Background: one arm of a quadcopter carries a motor and, under it, a landing leg. Datum: aircraft centre, x along the arm, top face z = 0, sizes in mm.

Requirements:
- Two plates, 8 apart, grip it out to about x = 60. M3 bolts at (21.6, 0) and (40, ±7) locate it closely.
- M3 tray post at (68.6, 19.1).
- Leg housing below, M3 screws at (111, −3.4), (107.2, 20.3), (137.7, 0.8), (133.9, 24.5).
- Motor on top at (226, 0): base 32 across, four M3 on a 19 circle at 45 degrees, shaft end to clear 9. The M3 x 8 screws come from below.
- Speed controller 40 x 19 on top at x = 163; lamp 14 across below at x = 184, its lead at (187.5, 5).
- Loads: 35 N up at the motor; at landing, 85 N up on a toe at x = 300, about 39 to the side.
- Wet, near freezing. Light weight matters. Three a year.

The landing sizes this arm: 85 N × 0.24 m is 20 N m where the plates let go, against 5.8 N m from the motor. I mill it from 8 mm 7075-T6 plate, 26 mm wide, and anodise it against the wet.

Pockets from below leave a 1.2 mm top skin, so they drain and the upper face stays flat for the controller. Both side walls are 4 mm thick from the root to the first rib at the leg housing. Beyond that they thin to 2 mm, since the landing load fades out between the housing's screws. At x = 60 the section modulus is about 109 mm³, which gives 187 MPa in bending. The sideways toe adds twist, so the lobe over the housing needs a load test.

Bosses of 7 mm stand round the bolts, and 2 mm ribs join the walls. The motor pad is 40 mm across and recessed to 3.5 mm thick, so that short screws reach the motor. A small ear takes the tray post.

The model, in build123d:

```python
"""Front arm."""

import math
from build123d import *

CORNERS = [("front left", 315, -1, 11, 58, 27), ("front right", 225, 1, 11, 131, 27), ("rear right", 135, -1, 25, 51, 14), ("rear left", 45, 1, 25, 139, 14)]
M3_CLEAR = 3.4
M3_CLOSE = 3.1  # locates the arms, so that the front propellers keep clear of the canopy
MOTOR_R = 226  # from the centre to a rotor
ARM_T, ARM_W, PAD_D = 8, 26, 40  # the underside's edges are chamfered 0.3, and the others broken by tumbling
ARM_ROOT, ARM_FLARE = 16, 182  # where an arm begins, and where it widens to its pad
ARM_LOBE = (99, 105, 140, 166, 30)  # the lobe over the hip: start, two shoulders, end, reach
ARM_BOLT_R, ARM_BOLT_APART = 40, 14
ARM_SKIN, ARM_RIB, ARM_BOSS_D, POCKET_R = 1.2, 2, 7, 3.2  # the pockets open downward and drain
ARM_WALL, ARM_ROOT_WALL, ARM_THINS = 2, 4, (109, 130)  # both walls run straight and thick from the root to the hip's first rib, for the landing's moment, and thin between these stations
PAD_T, PAD_RECESS, EAR_R = 3.5, 35, 4.5  # the ear carries a post of the belly tray
MOTOR_PCD, MOTOR_RELIEF = 19, 9  # standard face of a 3115 motor
STACK_PITCH = 30.5  # standard flight stack, M3
HIP_R = 119
HIP_OFFSET = 10
FRONT_SPLAY = 9
HIP_SCREWS = [(x, y) for x in (-10, 17) for y in (-12, 12)]
POST_AT = (35, 62)
LAMP_R = 184
LAMP_D = 14
LAMP_HOLE = (187.5, 5)
MAX = (Align.CENTER, Align.CENTER, Align.MAX)


def polar(r, angle):
    return r * math.cos(math.radians(angle)), r * math.sin(math.radians(angle))


def turned(point, angle):
    c, s = polar(1, angle)
    return point[0] * c - point[1] * s, point[0] * s + point[1] * c


def on_arm(x, y, splay):
    """A point of the hip's top face, on the arm."""
    u, v = turned((x, y), splay)
    return HIP_R + u, HIP_OFFSET + v


def outline(points):
    """A polygon; a third number rounds that corner."""
    area = sum(a[0] * b[1] - b[0] * a[1] for a, b in zip(points, points[1:] + points[:1]))
    with BuildSketch(mode=Mode.PRIVATE) as shape:
        Polygon(*[p[:2] for p in (points if area > 0 else points[::-1])], align=None)
        for x, y, radius in (p for p in points if len(p) > 2):
            fillet(shape.vertices().sort_by_distance((x, y, 0))[0], radius)
    return shape.sketch


ARM_BOLTS = [(ARM_BOLT_R, s * ARM_BOLT_APART / 2) for s in (-1, 1)]
ARM_EAR = turned(POST_AT, -CORNERS[3][1])
STACK_R = STACK_PITCH / math.sqrt(2)
MOTOR_HOLES = [polar(MOTOR_PCD / 2, 45 + 90 * k) for k in range(4)]


def arm_outline(splay):
    half = ARM_W / 2
    start, first, second, end, reach = ARM_LOBE
    tangent = math.degrees(math.atan2(half, ARM_FLARE - MOTOR_R) - math.acos(PAD_D / 2 / math.hypot(MOTOR_R - ARM_FLARE, half)))
    x, y = polar(PAD_D / 2, tangent)
    with BuildSketch(mode=Mode.PRIVATE) as shape:
        add(outline([(ARM_ROOT, -half / 2, 4), (ARM_ROOT + half / 2, -half, 4), (ARM_FLARE, -half, 60), (MOTOR_R + x, -y), (MOTOR_R + x, y), (ARM_FLARE, half, 30),
                     (end, half, 20), (second, reach + 2, 10), (first, reach - 3, 6), (start, half, 4), (ARM_ROOT + half / 2, half, 4), (ARM_ROOT, half / 2, 4)]))
        with Locations((MOTOR_R, 0)):
            Circle(PAD_D / 2)
    return shape.sketch


def arm_pockets(splay):
    """All that lies between the walls, the bosses and the ribs, with the corners that the cutter leaves."""
    inner, (thick, thin) = ARM_W / 2 - ARM_ROOT_WALL, ARM_THINS
    with BuildSketch(mode=Mode.PRIVATE) as room:
        add(arm_outline(splay))
        offset(amount=-ARM_WALL)
        add(outline([(0, -inner), (thick, -inner), (thin, ARM_WALL - ARM_W / 2), (thin, -ARM_W), (0, -ARM_W)]), mode=Mode.SUBTRACT)
        add(outline([(0, inner), (thick, inner), (ARM_LOBE[1] + 1, ARM_W), (0, ARM_W)]), mode=Mode.SUBTRACT)
        with Locations((STACK_R, 0), *ARM_BOLTS, *(on_arm(*p, splay) for p in HIP_SCREWS)):
            Circle(ARM_BOSS_D / 2, mode=Mode.SUBTRACT)
        for x in (ARM_BOLT_R, ARM_EAR[0]):
            with Locations((x, 0)):
                Rectangle(ARM_RIB, PAD_D, mode=Mode.SUBTRACT)
        with Locations(*(on_arm(x, 0, splay) for x, y in HIP_SCREWS if y > 0)):
            Rectangle(ARM_RIB, 2 * PAD_D, rotation=splay, mode=Mode.SUBTRACT)
        with Locations((LAMP_R + 2, 0)):  # a land for the lamp and its lead
            Rectangle(LAMP_D - 5, PAD_D, mode=Mode.SUBTRACT)
        with Locations((MOTOR_R, 0)):
            Circle(PAD_D / 2, mode=Mode.SUBTRACT)
    pockets = []
    for face in room.faces():
        if face.area > 100:
            with BuildSketch(mode=Mode.PRIVATE) as pocket:
                add(face)
                offset(amount=-POCKET_R)
                offset(amount=POCKET_R)
            pockets.append(pocket.sketch)
    return pockets


splay = FRONT_SPLAY
hand = 1

x, y = ARM_EAR
with BuildPart() as arm:
    with BuildSketch(Plane.XY.offset(-ARM_T)):
        add(arm_outline(splay))
        add(outline([(x - 5 * EAR_R, ARM_W / 2 - 1), (x + 5 * EAR_R, ARM_W / 2 - 1), (x + 5 * EAR_R, ARM_W / 2), (x + 2 * EAR_R, ARM_W / 2, 4), (x + 0.7 * EAR_R, y + EAR_R, 4),
                     (x - 0.7 * EAR_R, y + EAR_R, 4), (x - 2 * EAR_R, ARM_W / 2, 4), (x - 5 * EAR_R, ARM_W / 2)]))
        with Locations((MOTOR_R, 0)):
            Circle(MOTOR_RELIEF / 2, mode=Mode.SUBTRACT)  # clears the motor's shaft
            with Locations(*MOTOR_HOLES):
                Circle(M3_CLEAR / 2, mode=Mode.SUBTRACT)
        with Locations((STACK_R, 0), *ARM_BOLTS):
            Circle(M3_CLOSE / 2, mode=Mode.SUBTRACT)
        with Locations(ARM_EAR, *(on_arm(*p, splay) for p in HIP_SCREWS)):
            Circle(M3_CLEAR / 2, mode=Mode.SUBTRACT)
        with Locations(LAMP_HOLE):  # the lamp's lead
            Circle(M3_CLEAR / 2, mode=Mode.SUBTRACT)
    extrude(amount=ARM_T)
    with BuildSketch(Plane.XY.offset(-ARM_T)):
        add(arm_pockets(splay))
    extrude(amount=ARM_T - ARM_SKIN, mode=Mode.SUBTRACT)
    with Locations((MOTOR_R, 0, -PAD_T)):
        Cylinder(PAD_RECESS / 2, ARM_T, align=MAX, mode=Mode.SUBTRACT)
    if hand < 0:
        mirror(about=Plane.XZ, mode=Mode.REPLACE)

result = arm.part
```
